Design the arm that carries one motor of a racing quadcopter. The craft needs four, left and right being mirror images, so 4,000 a year; clubs want few kinds of spare.

From the craft's centre (x sideways, y lengthwise, mm), the motor's axis is at (63.7, 57.4). Two plates clamp the root in a 3 mm gap, with M2 screws at (15.8, 17.2) and (10, 10). The plates end 58.5 mm from the motor's axis. A 12 mm strap crosses the craft along y = 0 at the same level, and the opposite arm's root begins at x = 0.

The motor stands on top, with four M2 screws on a 12 mm circle at 45 degrees to the arm. Its bearing flange, 6.2 mm across, and its shaft hang up to 2.6 mm below its foot.

An 8.8 mm wide light board, 1 W, lies along the arm on two tape strips, 1.8 mm wide and centred 3.5 mm off the arm's line. Its cover takes an M2 screw 55.5 mm from the motor's axis.

Crash load: 80 N up or down at the motor, with no lasting bend.

Bending decides this part. It fills the 3 mm gap and is laser cut from 7075-T6, which yields at about 500 MPa and carries away the light board's heat.

The beam is 9 mm wide, enough for the board, and flares to 11.6 mm where the plates grip it. Two slots lighten it. The inner one narrows from 4.6 to 2.6 mm toward the body as the moment grows, so the stress hardly changes along it. At its worst section, 43.8 mm from the motor, 6.24 mm of metal remains: 80 x 43.8 / (6.24 x 9 / 6) = 374 MPa. The strips beside the slots carry the whole width of the tape.

A 6.6 mm hole under the motor clears the bearing flange and the shaft's end. The root stops 6.8 mm from the cross axis, which leaves the strap its way.

Every hole goes straight through and neither face differs, so the same piece, turned over, serves the mirrored corners.

The part in CadQuery (millimetres):

```python
"""Arm. One piece for all four corners: two of them lie turned over.

Drawn as the rear left one, at +x and +y of the craft. The origin is on the motor's axis, at the arm's underside; x runs outward along the arm.
"""

import math
import cadquery as cq

M2_CLEAR = 2.2
PACK_H = 24
STRAP_T = 1
PAD_T = 3
CLAMP_T = 1.5
ARM_T = 3
Z_PAD = STRAP_T + PACK_H
Z_CLAMP = Z_PAD + PAD_T
Z_ARM = Z_CLAMP + CLAMP_T
Z_MOTOR = Z_ARM + ARM_T
MOTOR_X, MOTOR_Y, ARM_ANGLE = 63.7, 57.4, 40
ARM_W, ARM_ROOT_W, ARM_FLARE = 9, 11.6, -53
ARM_NECK, ARM_EAR, ARM_TIP = -9.5, (-2, 13.2), (13.6, 5)
ROOT_GAP, ROOT_NEAR, ROOT_FAR = 0.1, 6.8, 14  # the roots meet at the centre line and leave a way for the strap
MOTOR_PCD, CLIP_HOLE, PAD_CROSS = 12, 6.6, (17, 3)  # a window under the motor takes its bearing's flange and the clip on its shaft
ARM_SLOTS = [[(-14.5, 4.8), (-27, 4.8)], [(-30, 4.6), (-45, 2.6)]]  # x and width at each end; the inner one narrows as the bending moment grows
ROOT_WINDOW, ROOT_WINDOW_D = (4.4, 10.4), 4
COVER_SCREW_X, ARM_SCREW_X = -55.5, -62.5
ARM_R, SLOT_R = 3, 1.2
VTX_Y, VTX_PITCH = 20, 20  # 20 x 20 pattern


def slope(degrees):
    return math.tan(math.radians(degrees))


def polar(r, degrees):
    return r * math.cos(math.radians(degrees)), r * math.sin(math.radians(degrees))


def arm_place(side, end, z=Z_MOTOR):
    heading = math.degrees(math.atan2(end * slope(ARM_ANGLE), side))
    return cq.Location((side * MOTOR_X, end * MOTOR_Y, z), (0, 0, heading))


def on_arm(x, y):
    """A point of the craft in the rear left arm's coordinates."""
    return (arm_place(1, 1).inverse * cq.Location((x, y, 0))).toTuple()[0][:2]


ROOT_SCREW = (VTX_PITCH / 2, VTX_Y - VTX_PITCH / 2)
MOTOR_SCREWS = [polar(MOTOR_PCD / 2, 45 + 90 * k) for k in range(4)]


def rounded(points):
    """A sketch from points (x, y, corner radius)."""
    corners = [p[:2] for p in points]
    sketch = cq.Sketch().polygon([*corners, corners[0]])
    for x, y, r in points:
        if r:
            sketch = sketch.reset().vertices(cq.selectors.NearestToPointSelector((x, y, 0))).fillet(r)
    return sketch.reset()


def along_z(points, height):
    return cq.Workplane("XY").placeSketch(rounded(points)).extrude(height)


half = [(ARM_FLARE - 4, ARM_ROOT_W / 2, 8), (ARM_FLARE + 1, ARM_W / 2, 6), (ARM_NECK, ARM_W / 2, 9), (*ARM_EAR, ARM_R), (*ARM_TIP, ARM_R)]
heel = on_arm(0, ROOT_NEAR)
to_heel = (-ARM_ROOT_W / 2 - heel[1]) / slope(-ARM_ANGLE)
root = [(heel[0] + to_heel, -ARM_ROOT_W / 2, 3), (*on_arm(ROOT_GAP, ROOT_NEAR), 1), (*on_arm(ROOT_GAP, ROOT_FAR), 1), (on_arm(5, ROOT_FAR)[0], ARM_ROOT_W / 2, 6)]

screws = [*MOTOR_SCREWS, (COVER_SCREW_X, 0), (ARM_SCREW_X, 0), on_arm(*ROOT_SCREW)]
arm = (
    along_z([*half, *((x, -y, r) for x, y, r in reversed(half)), *root], ARM_T)
    .cut(cq.Workplane("XY").pushPoints(screws).circle(M2_CLEAR / 2).extrude(ARM_T))
    .cut(cq.Workplane("XY").pushPoints([on_arm(*ROOT_WINDOW)]).circle(ROOT_WINDOW_D / 2).extrude(ARM_T))
    .cut(cq.Workplane("XY").circle(CLIP_HOLE / 2).extrude(ARM_T))
)
for angle in (0, 90):
    arm = arm.cut(cq.Workplane("XY").slot2D(*PAD_CROSS, angle).extrude(ARM_T))
for ends in ARM_SLOTS:
    arm = arm.cut(along_z([*((x, -width / 2, SLOT_R) for x, width in reversed(ends)), *((x, width / 2, SLOT_R) for x, width in ends)], ARM_T))

result = arm
```
